This is the cross wall between the rope-hung load platform and the machinery bay of an aircraft tug. Datum: x from the centreline, z from the floor.

It stands between side walls at x ±713, under a deck at z 438, and against a floor plate at z 132 to 147. A shelf, x ±289 with its underside at z 368, rests on it. Four flat-lying sheaves of 114 diameter stand across the wall's line above that shelf, centred at x ±95 and ±220.

Two more sheaves hang on the wall on M18 × 1.5 pins at (±550, 348), where a 7.2 kN rope turns through 90°. M12 jack screws at (±608, 200) push against the drive gearboxes, with up to 19 kN if the gearbox bolts slip. Welded bosses carry both threads on: 10 mm long on the platform's side for the pins, 15 mm long on the bay's side for the jack screws. Cables pass in 28 mm grommets at (±686, 412) and (257, 334).

We build 40 a year, and it sees road spray.

Rope and chain forces both end in this wall: each pin takes 7.2 × √2 = 10.2 kN. I choose 12 mm S355 plate, laser-cut, welded in, galvanised with the frame, then drilled and tapped. At 12 mm the jack screw's thread is one diameter long in the wall itself.

The wall is 1,426 wide and runs from z 132 to the deck. Its top is cut down to z 368 between x ±289. The shelf lies on that edge, and the four sheaves stand in the window. The outer ones reach x 277, so 12 stay free at each end. Below the window 236 of height remains to tie the arms together.

The pin and jack holes are tapped after welding, so weld distortion doesn't shift them. The grommet holes are cut at 28. Two slots of 200 × 34 lie below the window.

The part in CadQuery (millimetres):

```python
"""Front wall, drawn flat: x is from the centreline, y is the height z from the floor, and the plate grows from its platform face toward the machinery bay."""

import cadquery as cq

PLATE = 12
WEB = 10
SIDES = (1, -1)
DECK_Z, BELLY_Z = 450, 132
UNDER_DECK = DECK_Z - PLATE
MAIN_X = 636
OUTER_X = 713
SPINE_X = 300
LOOM, TABLE_HOLE, GROMMET_D = (686, 412), (257, 334), 28  # x and z where cables pass the front wall
JACK_AT = (608, 200)
SHEAVE_R = 50
PIN_THREAD = 18
JOURNAL_L = 16
WEAR_T = 5
WEAR_PLAY = 1
STANDOFF = WEB + JOURNAL_L / 2
CHEEK_X = MAIN_X - WEAR_PLAY - WEAR_T - PLATE
ROPE_X = CHEEK_X - STANDOFF
LOWER_Z = 398
SHELF_Z = LOWER_Z - STANDOFF - PLATE


def both(points):
    """The points and their mirror images in x."""
    return [(s * x, y) for s in SIDES for x, y in points]


def whole(*half):
    """A symmetric outline from its right half."""
    return [*half, *[(-x, y) for x, y in half[::-1]]]


wall = (
    cq.Workplane("XY")
    .polyline(whole((OUTER_X, BELLY_Z), (OUTER_X, UNDER_DECK), (SPINE_X - 11, UNDER_DECK), (SPINE_X - 11, SHELF_Z)))
    .close()
    .pushPoints(both([(150, 288)]))
    .slot2D(200, 34)
    .pushPoints(both([(ROPE_X - SHEAVE_R, LOWER_Z - SHEAVE_R)]))
    .circle(PIN_THREAD / 2)
    .pushPoints(both([JACK_AT]))
    .circle(12 / 2)
    .pushPoints([*both([LOOM]), TABLE_HOLE])
    .circle(GROMMET_D / 2)
    .extrude(PLATE)
)

result = wall
```
